- One of two parallel feet under a robot's upright frame; it joins two posts to the base plate.
- Datum: the middle of the part's length, on the plate's top face.
- Posts: 20 mm square steel tube, centred 60 mm either side of the datum, their lower ends 20 mm above the plate.
- Base plate: 4 mm stainless steel with large windows; M4 threads at 100 and 195 mm either side.
- Load: a push on the robot's body puts 24.5 N m into each foot, as 204 N up at one post and down at the other.
- Free length: 245 mm either side.
- The frame must come off again, with a key from above.
- 240 a year; indoors, over mopped floors.

The posts are 20 mm square tube and start 20 mm above the plate, so the same tube with its 1.2 mm wall makes the foot. It is S235 to weld to them, and it is coated after welding.

At 430 mm long it reaches all four threads and stiffens the windowed plate along the way. The post that pulls up stands 40 mm from the nearest screw. Between the inner screws that bends the tube with 204 × 40 × 160 / 200 = 6.5 N m, or 13 MPa.

A screw through both walls would crush the tube. Each place therefore has a 4.5 mm hole in the lower wall and a 9 mm hole above it. The 7 mm head of an M4 cap screw drops through and clamps only the lower wall. All holes lie outside the posts, so the key goes straight down.

The model, in build123d:

```python
"""Foot rail. Its screws go in through the upper wall, and clamp the lower one.

Drawn along z from one end, about the tube's middle line, with -y up; the brief's datum is at (0, 10, 215).
"""

from build123d import *

M4 = 4.5
TUBE = 20
TUBE_WALL = 1.2
RAIL_L = 430
RAIL_HOLES = (-195, -100, 100, 195)
RAIL_ACCESS = 9
UP = (Align.CENTER, Align.CENTER, Align.MIN)


def square_tube(length, places, diameter):
    """Along z from 0, with holes through it along y."""
    with BuildPart() as tube:
        with BuildSketch():
            RectangleRounded(TUBE, TUBE, 2 * TUBE_WALL)
            RectangleRounded(TUBE - 2 * TUBE_WALL, TUBE - 2 * TUBE_WALL, TUBE_WALL, mode=Mode.SUBTRACT)
        extrude(amount=length)
        with Locations(*[Location((0, 0, z), (90, 0, 0)) for z in places]):
            Cylinder(diameter / 2, 2 * TUBE, mode=Mode.SUBTRACT)
    return tube.part


places = [RAIL_L / 2 + y for y in RAIL_HOLES]
with BuildPart() as rail:
    add(square_tube(RAIL_L, places, M4))
    with Locations(*[Location((0, 0, z), (90, 0, 0)) for z in places]):
        Cylinder(RAIL_ACCESS / 2, TUBE, align=UP, mode=Mode.SUBTRACT)

result = rail.part
```
